Inside a driverless stacker, a 5 mm steel partition carries pump and motor drives, about 30 kg. Its foot is held elsewhere; this part ties its upper edge to the body's side wall, one at each side.
- The partition stands square to the wall, and its edge ends 11 mm short of it.
- It has two M6 threads, one above the other, 50 mm apart and 25 mm from the wall. Screws go in from the side facing the nose.
- The partition is lowered in from above and must slide down past the part. The pump is already on it, on the side facing the nose, and its tank passes 42 mm from the wall that has no post.
- On one wall a post stands 23 mm in front of the partition. It reaches 15 mm in from the wall.
- The wall continues 68 mm above the middle of the two threads.
- A jolt of 1 g puts up to 150 N on each part.
- 300 pieces a year, dry indoor use.

A 40 x 20 flat bar of S355, sawn 80 mm long, is enough. It is welded to the side wall on its narrow face, and the partition lies against its broad one. That face is flat and has no lip, so the partition slides down past it. The bar's 40 mm width leaves only 2 mm to the pump's tank, so the partition must be guided on its way down.

The 20 mm thickness leaves 3 mm to the post. The load is small, so the length is set by the two screws: they are 50 mm apart, and 15 mm of bar remains beyond each. The holes are 6.6 mm, plain, because the threads are in the partition. At 25 mm from the wall a 10 mm screw head passes the post with 5 mm to spare, and on the wall without a post it has 20 mm of room beside it for the weld. On the wall with the post no fillet fits into the 3 mm gap: there the bar is welded along the partition's side, where 11 mm are free, and across both ends. With a throat of 3 mm the two end welds alone would see 150 x 25 / (2 x 3 x 20² / 6) = 9 N/mm², which is little. Sawing and drilling need no tooling, and the same piece fits both walls.

CAD program (build123d, mm):

```python
"""Wall cleat, drawn lying down: x runs along the wall's height, the wall is at y = 0 and the partition at z = 0.

BODY_HALF and CLEAT_Y are measured from the middle of the truck.
"""

from build123d import *

CUT = Mode.SUBTRACT
CLEAR = {3: 3.4, 4: 4.5, 5: 5.5, 6: 6.6, 8: 9, 10: 11, 12: 13.5, 16: 17.5}
WAY = {"+x": (1, 0, 0), "-x": (-1, 0, 0), "+y": (0, 1, 0), "-y": (0, -1, 0), "+z": (0, 0, 1), "-z": (0, 0, -1)}
BODY_HALF = 455
SHELL_T = 8
INNER_HALF = BODY_HALF - SHELL_T
CLEAT_W = 40
CLEAT_T = 20
CLEAT_Y = 422
CLEAT_HOLES = (-25, 25)


def at(x, y, z, way="+z"):
    """A place whose own z points the given way."""
    return Plane((x, y, z), x_dir=(0, 1, 0) if way[1] == "x" else (1, 0, 0), z_dir=WAY[way]).location


def point(axis, along, place):
    """The point at a place, given in the two other coordinates, along an axis."""
    k = "xyz".index(axis)
    return (*place[:k], along, *place[k:])


def about(middle, size):
    return middle - size / 2, middle + size / 2


def block(xs, ys, zs, mode=Mode.ADD):
    with Locations(tuple(min(span) for span in (xs, ys, zs))):
        Box(*(abs(b - a) for a, b in (xs, ys, zs)), align=Align.MIN, mode=mode)


def rounds(d, axis, span, places=((0, 0),), mode=Mode.ADD):
    with Locations(*(at(*point(axis, sum(span) / 2, place), "+" + axis) for place in places)):
        Cylinder(d / 2, abs(span[1] - span[0]), mode=mode)


def holes(d, axis, span, places=((0, 0),)):
    rounds(d, axis, span, places, CUT)


hole = CLEAR[6]

with BuildPart() as part:
    block(about(0, 80), (0, CLEAT_W), (-CLEAT_T, 0))
    holes(hole, "z", (-CLEAT_T, 0), [(x, INNER_HALF - CLEAT_Y) for x in CLEAT_HOLES])

result = part.part
```
